House the electrics of a radio-driven desert vehicle. Ten a year.

**Goes in, on the floor**
- Controller board, 144 x 134 mm, on M3 posts at ±66 and ±61 mm.
- Units with M4 ears (width x length over ears): two drivers 48 x 76, charger 44 x 70, contactor 40 x 60 and 42 high, fuse holder 24 x 70, fuse block 104 x 60.

**Connects**
- From the left: two 10 mm cables and eight thinner ones. From the front: four thin ones.
- A 16 mm isolator in front, a 6.35 mm aerial socket behind.

**Sits on**
- Two beams running forward, with M6 nut slots 45 mm left and right of the vehicle's middle.
- Posts leave 236 mm between them lengthwise. Sloping struts leave 260 mm of height at the rear post and 53 mm at the front one.

Sand and dew must stay out, in air to 45 °C. A separate lid comes on from above and is screwed at the ends.

The space is short but wide, so the box lies across the beams: 160 mm long, 380 mm wide and 78 mm high. Board and units stand in rows that add up to 134 + 76 + 70 + 60 = 340 mm. The height takes two rows of cable glands.

It is one 2 mm sheet of 5052, laser-cut, with four sides folded up. Aluminium spreads the drivers' heat through the floor. Ten a year do not pay for a moulded housing.

The four M6 holes lie off centre, which puts the box 115 mm to the left, toward most of its cables. Ten gland holes are in the left end and four in front: two of 16.3 mm and twelve of 12.3 mm.

Holes for clinched standoffs and nuts are drilled to size. Clinched threads let the units be changed from above. The bend reliefs leave 4.5 mm open at each corner, which must be filled and sealed afterwards.

The part in build123d (millimetres):

```python
"""Control box. The origin is in the middle of its underside; x points forward, y to the left, and the vehicle's middle lies at y = -115."""

import math
from build123d import *

SPINE_Y = 45
CLEAR = {3: 3.4, 4: 4.5, 5: 5.5, 6: 6.6, 8: 9, 10: 11, 12: 12.5}  # holes for screws
CLINCH = {3: 4.2, 4: 5.4, 5: 6.4}  # holes for self-clinching standoffs and nuts
BOX_AT = (1117, 115)
BOX = (160, 380, 78)
BOX_WALL = 2
RELIEF = 2 * BOX_WALL + 0.5
BOX_BOLT_X, LID_BOLT_X, LID_BOLT_DOWN = 45, 60, 8
BOARD_HOLE = (66, 61)
BOARD_Y = -115
MODULES = {"Traction driver": ((48, 56, 30), [(-38, -8), (38, -8)]), "Solar charger": ((44, 50, 22), [(-46, 68)]), "Contactor": ((40, 40, 42), [(8, 68)]),
           "Fuse holder": ((24, 50, 18), [(56, 118)]), "Fuse block": ((104, 40, 24), [(-22, 138)])}  # size and places in the box
SIDE_GLANDS = {"right drive": (16, -56, 20), "left drive": (16, -26, 20), "stop": (12, 2, 20), "press": (12, 28, 20), "panel": (12, 56, 20), "sensor": (12, -52, 50),
               "conveyor": (12, -26, 50), "front stop": (12, 0, 50), "battery minus": (12, 26, 50), "battery plus": (12, 52, 50)}  # thread, x, z
FRONT_GLANDS = {"cutter": (12, -15, 50), "steering": (12, -115, 28), "right hub": (12, -128, 50), "left hub": (12, -102, 50)}  # thread, y, z
ISOLATOR_AT = (122, 42)
AERIAL_AT = (-20, 53)
X, Y, Z = Vector(1, 0, 0), Vector(0, 1, 0), Vector(0, 0, 1)


def sin(degrees):
    return math.sin(math.radians(degrees))


def tan(degrees):
    return math.tan(math.radians(degrees))


def outline(*corners):
    """A face through corners (x, y) or (x, y, radius)."""
    points, ends, edges = [Vector(c[0], c[1]) for c in corners], [], []
    for k, corner in enumerate(corners):
        p, radius = points[k], corner[2] if len(corner) > 2 else 0
        a, b = (points[k - 1] - p).normalized(), (points[(k + 1) % len(points)] - p).normalized()
        half = a.get_angle(b) / 2
        back = radius / tan(half)
        ends.append((p + a * back, p + b * back))
        if radius:
            edges.append(Edge.make_three_point_arc(ends[-1][0], p + (a + b).normalized() * (radius / sin(half) - radius), ends[-1][1]))
    edges += [Edge.make_line(p[1], q[0]) for p, q in zip(ends, ends[1:] + ends[:1]) if (p[1] - q[0]).length > 1e-6]
    return facing_up(Face(Wire(edges)))


def facing_up(face):
    return face if face.normal_at().Z > 0 else -face


def strip(points, thick, radius):
    """The section of a bent sheet: one of its faces runs through the points, the metal lies on their left; radius is inside the bends that have none of their own."""
    p = [Vector(*q[:2]) for q in points]
    ways = [(b - a).normalized() for a, b in zip(p, p[1:])]
    near, far = [], []
    for k, q in enumerate(p):
        a, b, inside = ways[max(k - 1, 0)], ways[min(k, len(ways) - 1)], points[k][2] if len(points[k]) > 2 else radius
        turn, out = a.cross(b).Z, q + Z.cross(a + b) * (thick / (1 + a.dot(b)))
        near.append((q.X, q.Y, (inside + thick * (turn > 0)) * (abs(turn) > 1e-9)))
        far.append((out.X, out.Y, (inside + thick * (turn < 0)) * (abs(turn) > 1e-9)))
    return outline(*near, *far[::-1])


def at(point, z=Z, x=None):
    """A place whose z axis, and x axis if it matters, point as given."""
    z = Vector(z).normalized()
    if x is None:
        x = X if abs(z.X) < 1e-6 else Y.cross(z)
    return Location(Plane(origin=Vector(point), x_dir=x, z_dir=z))


def make_pan(long, wide, high):
    """A sheet with its four sides folded up; the bends' reliefs leave the corners open."""
    with BuildPart() as pan:
        for plane, a, b in ((Plane.XZ, long / 2, wide / 2), (Plane.YZ, wide / 2, long / 2)):
            extrude(plane * strip([(-a, high), (-a, 0), (a, 0), (a, high)], BOX_WALL, BOX_WALL), b - RELIEF, both=True)
    return pan.part


def module_screws(name, place):
    return [(place[0], place[1] + s * (MODULES[name][0][1] / 2 + 5)) for s in (-1, 1)]


BOX_BOLTS = [(a * BOX_BOLT_X, b * SPINE_Y - BOX_AT[1]) for a in (-1, 1) for b in (-1, 1)]
GLANDS = {name: (thread, at((x, BOX[1] / 2, z), Y)) for name, (thread, x, z) in SIDE_GLANDS.items()}
GLANDS |= {name: (thread, at((BOX[0] / 2, y, z), X)) for name, (thread, y, z) in FRONT_GLANDS.items()}
BOARD_POSTS = [(a * BOARD_HOLE[0], BOARD_Y + b * BOARD_HOLE[1]) for a in (-1, 1) for b in (-1, 1)]

long, wide, high = BOX
with BuildPart() as box:
    add(make_pan(*BOX))
    for d, places in ((CLEAR[6], BOX_BOLTS), (CLINCH[3], BOARD_POSTS), (CLINCH[4], [p for name in MODULES for place in MODULES[name][1] for p in module_screws(name, place)])):
        with Locations(*places):
            Hole(d / 2)
    for thread, place in GLANDS.values():
        with Locations(place):
            Hole(thread / 2 + 0.15, BOX_WALL)
    with Locations(at((long / 2, *ISOLATOR_AT), X)):
        Hole(8.15, BOX_WALL)
    with Locations(at((-long / 2, *AERIAL_AT), -X)):
        Hole(3.25, BOX_WALL)
    with Locations(*[at((x, 0, high - LID_BOLT_DOWN), Y) for x in (-LID_BOLT_X, LID_BOLT_X)]):
        Hole(CLINCH[4] / 2)

result = box.part
```
